- Cover for the opening in a pavement robot's back through which its battery slides out.
- Datum: robot's middle, ground, front axle.
- Opening: side skirts at ±188 mm, back panel above from 380 high. The shell's hem is at 135.
- Skirts' outside: 497 behind the axle, bending forward from ±130 with a 200 mm radius. The panel above starts at 488.
- Battery: 240 mm wide, 210 to 345 high. Its handle reaches 490 behind, between ±65. A strap over it reaches 348 high.
- Frame bars with slots for M5: one with its rear face 460 behind, 195 high; one 360 behind, 362 high.
- A plate above lies at 372 high; the computer on it reaches 467 behind.
- Taken off often, by one person with a hex key. Splash from the road.
- One a year.

It has to carry on the curves of three neighbours, so I print it in PA12 powder; at one a year no mould would pay.

The hatch is 375 mm wide and ends at 379.5 mm high, which leaves 0.5 mm at each side and at the top. A powder print holds about 0.3%, which is 1.1 mm over this width and can use up both side gaps, so I sand the side edges at the first fitting until 0.5 mm is free at each and the hatch comes away freely. The 3 mm wall follows the skirts' line at 497 mm. Its inside is then at 494, 4 mm behind the battery's handle. Flanges 12 mm deep stiffen the edges, and the upper one clears the computer by about 8 mm.

Five recessed M5 screws hold it: two short bosses to the lower bar at ±130 mm, and three long ones to the upper bar at 0 and ±130. The long bosses are 15 mm thick and centred at 362 mm high, so they pass 7 mm over the strap and 2.5 mm under the plate. All five screws go in from behind, so one key does the job. It must be a T-handle key with a 150 mm blade: the upper three heads lie over 120 mm deep, where an ordinary L-key doesn't reach.

CAD program (CadQuery, mm):

```python
"""Battery hatch."""

import math
import cadquery as cq

CLEAR = {3: 3.4, 4: 4.5, 5: 5.5, 8: 9}  # ISO 273 medium
BAR = 20
HALF = BAR / 2
DECK_Z = 195
HATCH_Z = 362
REAR_Y = 350
TAIL_Y = 450
AXLE_Z = 150
WALL, FLANGE, BOSS, BOSS_BORE, BOSS_FLOOR = 3, 12, 15, 10.5, 5
HEM, SIDE, BACK = 135, 238, 483
EDGE_R = 60
SKIRT_X, SKIRT_Y, SKIRT_R, SKIRT_TOP = 330, 497, 200, 322
LEDGE = [(342, 181), (332, 191), (311, 206), (285, 219), (261, 236), (246, 260), (239, 286), (235, 315)]
SEAM_Z = (380, 565, 750)
HATCH_X = 188  # a hand passes on each side of the battery
HATCH_SCREW_X = 130


def spline(points):
    """A curve through the points, and its parameter at each of them."""
    params = [0.0]
    for a, b in zip(points, points[1:]):
        params.append(params[-1] + math.dist(a, b))
    return cq.Edge.makeSpline([cq.Vector(*p) for p in points], parameters=params), params


def inset(points, t):
    curve, params = spline(points)
    ways = [curve.tangentAt(u, mode="parameter") for u in params]
    return [(x - t * way.y, r + t * way.x) for (x, r), way in zip(points, ways)]


def ledge_line(t):
    """Sixteen points up the ledge, evenly spaced."""
    curve, params = spline(inset(LEDGE, t))
    slope = curve.trim(params[2], params[-1])
    foot = cq.Edge.makeSpline(
        [cq.Vector(SKIRT_X - t, SKIRT_TOP - AXLE_Z), slope.positionAt(0)],
        tangents=[cq.Vector(0, 1, 0), slope.tangentAt(0)],
    )
    line = cq.Wire.assembleEdges([foot, slope])
    return [line.positionAt(k / 15) for k in range(16)]


def tail(t):
    """Behind the seam the ledge narrows round the corner and runs out into the back."""
    sections = []
    for point, outer in zip(ledge_line(t), ledge_line(0)):
        x, share = point.x, (SKIRT_X - outer.x) / (SKIRT_X - SIDE)
        back = SKIRT_Y + (BACK - SKIRT_Y) * share - t - 24 * max(share - 0.9, 0)
        r = SKIRT_R + (EDGE_R - SKIRT_R) * share - t
        s = r * (1 - math.sqrt(0.5))
        sections.append(
            cq.Workplane("XY", origin=(0, 0, AXLE_Z + point.y))
            .moveTo(x, 100)
            .lineTo(x, back - r)
            .threePointArc((x - s, back - s), (x - r, back))
            .lineTo(r - x, back)
            .threePointArc((s - x, back - s), (-x, back - r))
            .lineTo(-x, 100)
            .close()
        )
    ledge = cq.Solid.makeLoft([section.val() for section in sections])
    return sections[0].extrude(-SKIRT_TOP).union(cq.Workplane(obj=ledge))


def grown(t):
    """The hatch's box, grown by t on every side."""
    x, y0, y1, z0, z1 = HATCH_X - 0.5 + t, REAR_Y - t, 600 + t, HEM - t, SEAM_Z[0] - 0.5 + t
    return cq.Workplane("XY").box(2 * x, y1 - y0, z1 - z0, centered=False).translate((-x, y0, z0))


def rods(d, start, length):
    """Rods along +Y at all the screws, from start behind the frame."""
    upper = (
        cq.Workplane("XZ", origin=(0, REAR_Y + HALF + start, 0))
        .pushPoints([(k * HATCH_SCREW_X, HATCH_Z) for k in (-1, 0, 1)])
        .circle(d / 2)
        .extrude(-length)
    )
    lower = (
        cq.Workplane("XZ", origin=(0, TAIL_Y + HALF + start, 0))
        .pushPoints([(k * HATCH_SCREW_X, DECK_Z) for k in (-1, 1)])
        .circle(d / 2)
        .extrude(-length)
    )
    return upper.union(lower)


# A wall with a flange along every edge
bosses = rods(BOSS, 0, 200)
room = tail(WALL).intersect(grown(-WALL)).cut(bosses)
core = tail(FLANGE).intersect(grown(2)).cut(bosses)

result = (
    tail(0)
    .intersect(grown(0))
    .cut(room)
    .cut(core)
    .cut(rods(CLEAR[5], 0, BOSS_FLOOR))
    .cut(rods(BOSS_BORE, BOSS_FLOOR, 200))
)
```
